- Job: give a vibration motor a firm, threaded seat on the thin steel frame that shakes a sweeper's dust filter.
- Motor: foot 50 x 84 mm, with two M5 screws 68 mm apart along its length. They reach 6 mm below the foot.
- Frame under it: 3 mm plate, 130 mm wide, with 6.6 mm holes in line with the screws. Larger openings begin 75 mm from the middle on each side. Welding is allowed.
- Load: 40 N, turning at 3,000 rpm, on an axis 27 mm above the foot.
- Dusty air, no direct rain.
- Quantity: 200 a year.

Vibration loosens short threads. Tapped straight into the 3 mm frame, an M5 screw would hold by fewer than four turns, and a nut underneath would face the filter. A separate 6 mm pad gives seven turns and uses all of the screw's 6 mm.

Its outline copies the motor's foot, 50 x 84 mm, so the foot bears fully and there is a plain edge for the weld all round. The frame's holes below are larger than the screws, so only the pad's threads have to match the motor.

The pad is laser-cut from S235 like the frame, with 6 mm corner radii. It is tumbled, welded on and coated with it.

The model, in FreeCAD:

```python
"""Shaker pad."""

import FreeCAD as App
import Part
from FreeCAD import Vector

LUG_T = 6
SHAKER_FOOT = (50, 84)


def oblong(w, h, r, t):
    """Block centred on the origin in x and y, with rounded upright edges."""
    block = Part.makeBox(w, h, t, Vector(-w / 2, -h / 2, 0))
    upright = [e for e in block.Edges if abs(e.BoundBox.ZLength - t) < 1e-3]
    return block.makeFillet(r, upright)


def drill(shape, spots, d, depth):
    """Holes square to the XY plane, from z = 0 up through depth."""
    holes = [Part.makeCylinder(d / 2, depth + 2, Vector(x, y, -1)) for x, y in spots]
    return shape.cut(holes)


SHAKER_SCREWS = [(0, -34), (0, 34)]

pad = oblong(*SHAKER_FOOT, 6, LUG_T)
pad = drill(pad, SHAKER_SCREWS, 5, LUG_T)

result = pad
Part.show(result)
```
